Rain must not get behind the flap of an outdoor charging socket. Design the ring that seals it.

Datum: socket axis, y up, z forward; mm. The ring is bonded to the outside of a round skirt on the flap, which runs from the plate at z 44.8, where its radius is 31, back to z 32.5, where its 1° draft leaves 30.8. The corner between plate and skirt is rounded R0.9. Two ribs cross the skirt at the top: x 9.2 to 14.2 on each side, from the plate back to z 38.8.

The ring closes on a flat plastic floor at z 32.5, free out to radius 34.9. The flap turns about a pin at y 40.5, z 40.5, and its spring gives only 51 N mm when shut, about 1.3 N at the ring's centre.

Sunlight, −25 to +45 °C, two openings a day for ten years. 20,000 a year are needed.

With 1.3 N to close a ring over 200 mm long, nothing that has to be squashed will seal. The ring therefore has a lip that bends.

The lip starts 2.2 above the floor, slopes outward and is about 0.9 thick. Its free tip reaches 0.5 past the floor, so the floor pushes it aside as the flap shuts. Free, the tip lies between radius 33.7 and 34.8, over the flat; bent, its outer edge may spread a few tenths past it. The rubber is soft, 40 Shore A. The spring alone may leave the flap a few tenths open on the lip; a spray test must show that this is enough.

Above the lip is a sleeve 1.8 thick, which gives the adhesive a long face on the skirt. Its bore is straight and the skirt tapers, so the adhesive must fill a gap that grows from 0.07 under the bevel to 0.23 at the lip. Its upper inner edge is bevelled to clear the R0.9 corner, and two notches clear the ribs by 0.2.

EPDM stands sun, ozone and frost. Compression moulding suits a closed ring with an undercut lip, since the rubber stretches off the core.

The model, in build123d:

```python
"""Flap seal."""

from build123d import *

DRAFT = 1
PLAY = 0.2
FACE_Z = 30
COLLAR_Z, FLOOR_Z = FACE_Z + 17, FACE_Z + 2.5
STRIP_W = 29
SEAM = 0.6
FLAP_T = 2.2
SKIRT_R, SKIRT_ROOT, LIP_H, LIP_PRESS = (29.2, 31), 0.9, 2.2, 0.5
HINGE_Y = 40.5
KNUCKLE_W = 5
KNUCKLE_RIB = 6
CUT = Mode.SUBTRACT


def oblong(x0, y0, x1, y1, corner=0):
    with BuildSketch() as plan:
        with Locations(((x0 + x1) / 2, (y0 + y1) / 2)):
            Rectangle(x1 - x0, y1 - y0)
        if corner:
            fillet(plan.vertices(), corner)
    return plan.face()


def drafted(face, z0, z1, draft=DRAFT):
    """The face at z0, drawn to z1 and narrowing on the way (widening with a negative draft)."""
    face = face if face.normal_at().Z > 0 else -face
    solid = Solid.extrude(face, (0, 0, abs(z1 - z0)))
    if draft:
        sides = [f for f in solid.faces() if abs(f.normal_at().Z) < 0.5]
        solid = solid.draft(sides, Plane.XY, draft)
    return Pos(0, 0, z0) * (solid if z1 > z0 else solid.mirror(Plane.XY))


def knuckle_ribs(grow=0):
    """The flap's two ribs across the skirt, larger by grow at the sides and the back, to cut the notches."""
    half, under = (STRIP_W - SEAM) / 2, COLLAR_Z - FLAP_T
    return [drafted(oblong(x - grow, SKIRT_R[0] - 3, x + KNUCKLE_W + grow, HINGE_Y), under, under - KNUCKLE_RIB - grow) for x in (-half, half - KNUCKLE_W)]


r, under, root, tip = SKIRT_R[1] + 0.05, COLLAR_Z - FLAP_T, FLOOR_Z + LIP_H, FLOOR_Z - LIP_PRESS  # 40 Shore A, bonded on the skirt
with BuildPart() as seal:
    with BuildSketch(Plane.XZ):  # a sleeve, bevelled for the skirt's root, and a thin lip that the floor bends aside
        Polygon((r + SKIRT_ROOT, under), (r, under - SKIRT_ROOT), (r, root), (r + 0.7, root), (r + 2.6, tip), (r + 3.7, tip), (r + 1.8, root), (r + 1.8, under), align=None)
    revolve(axis=Axis.Z)
    add(knuckle_ribs(PLAY), mode=CUT)

result = seal.part
```
